Toggle latches hold the wings of a survey drone. Each latch and each catch sits on a thin skin, 0.9 or 1 mm thick, and is fixed by two M2.5 x 6 screws, 10 mm apart. We need what those screws thread into, on the inside, where no spanner reaches once the wing is closed.

- The latch's foot is 0.8 mm thick.
- The skin is nearly flat here.
- A plastic bracket will be shaped round your part from below. It can give up to 20 x 11 mm, with free holes for the screw tips.
- The pull is up to 200 N along the skin; tipping adds up to 50 N of tension to a screw.
- The screws are undone now and then to replace a latch.

Quantity: 240 a year.

Loose nuts could not be held from inside, so both threads go into one plate that is bonded in place and cannot turn. Aluminium 6061-T6 takes repeated screwing better than a thread in plastic.

The plate is 18 x 9 mm with 3 mm corners, laser cut from 3 mm sheet, then drilled 2.05 mm and tapped M2.5 at 10 mm pitch. Beyond each hole's centre 4 mm of metal remains at the end and 4.5 at the side.

Three millimetres give 1.2 diameters of thread, ample for 50 N of tension. After the foot and skin, a 6 mm screw has about 4 mm left, so it fills the whole thread and its tip comes out below.

The outline is symmetric, so one plate serves latches and catches on both sides and cannot be fitted the wrong way round.

CAD program (FreeCAD, mm):

```python
"""Latch nut plate."""

import FreeCAD as App
import Part
from FreeCAD import Vector

LATCH_PITCH = 10
NUT_PLATE = (18, 9, 3)


def make_latch_nut_plate():
    length, width, thick = NUT_PLATE
    plate = Part.makeBox(length, width, thick, Vector(-length / 2, -width / 2, -thick / 2))
    corners = [
        e for e in plate.Edges
        if e.BoundBox.ZLength > thick / 2
    ]
    plate = plate.makeFillet(3, corners)
    holes = [
        Part.makeCylinder(2.5 / 2, thick + 2, Vector(x, 0, -thick / 2 - 1))  # M2.5
        for x in (-LATCH_PITCH / 2, LATCH_PITCH / 2)
    ]
    return plate.cut(holes)


result = make_latch_nut_plate()
Part.show(result)
```
